An air gripper's jaws slide in a channel that is open at the front, and this part closes it. The body is 38 wide and 35 high. The channel, 15.9 high, crosses its full width at mid-height. Four 8-32 threads sit at the corners of a 26.8 × 22.4 mm rectangle about the centre, with mouths opened to 5.1. All this is centred on the full 38 × 35 outline. Over the last 5.7 mm before the front, the body's top lies 2 mm lower, and a groove 0.8 high and 0.6 deep runs along the foot of that step. The cover keeps the full 35 and needs the same groove facing it.

Two hardened steel jaws rub on its rear face, greased, moving 3.5 mm each. At the end of every opening stroke the piston's driver strikes it in the middle, with up to 401 N at 7 bar. A finger crosses 8.6 mm ahead of the body's front, so keep everything, fastenings included, within 5 mm. We need 500 a year.

This is a wear plate that also takes a blow, so I choose 42CrMo4, hardened. It is cut by laser from sheet, countersunk, grooved on a mill, hardened and then ground on both sides, because its rear face is a jaw guide.

Thickness is 2.5 mm. As a beam between the screw rows it sees 401 × 22.4 / 4 = 2,250 N mm on a section of 38 × 2.5² / 6 = 39.6 mm³, or 57 MPa under a steady push. Coming on as a blow, the same force at least doubles that, to 114 MPa or somewhat more, still far below the 900 MPa or so at which hardened 42CrMo4 yields.

Flat heads keep the front flush. A No. 8 head's cone is deeper than the plate, so the holes are 5.3 mm and the cone passes on into the opened mouths of the threads. The countersinks are 9.2 mm across. These four cones alone centre the plate, which is enough, since only its flat face guides anything. A groove 0.8 wide and 0.6 deep crosses the rear face near the top edge, facing the one at the foot of the body's step.

CAD program (CadQuery, mm):

```python
"""Jaw cover, lying on its rear face: Z = 0 is that face, +Z points to the front and +Y to the top."""

import cadquery as cq

FLAT_HEAD_ANGLE = 82
FLAT_SINK = 9.2  # countersink for a No. 8 flat head (ASME B18.3)
BODY_W = 38
BODY_H = 35
TOP = BODY_H / 2
STEP_DROP = 2
UNDERCUT_H, UNDERCUT_DEEP = 0.8, 0.6  # groove in the rear face, facing the one at the foot of the body's step
COVER_T = 2.5
COVER_PITCH = (26.8, 22.4)
COVER_HOLE = 5.3
ON_BASE = (True, True, False)

cover = (
    cq.Workplane("XY")
    .box(BODY_W, BODY_H, COVER_T, centered=ON_BASE)
    .faces(">Z")
    .workplane(origin=(0, 0, COVER_T))
    .rarray(COVER_PITCH[0], COVER_PITCH[1], 2, 2)
    .cskHole(COVER_HOLE, FLAT_SINK, FLAT_HEAD_ANGLE)
)

undercut = (
    cq.Workplane("XY")
    .box(BODY_W, UNDERCUT_H, UNDERCUT_DEEP, centered=ON_BASE)
    .translate((0, TOP - STEP_DROP + UNDERCUT_H / 2, 0))
)

result = cover.cut(undercut)
```
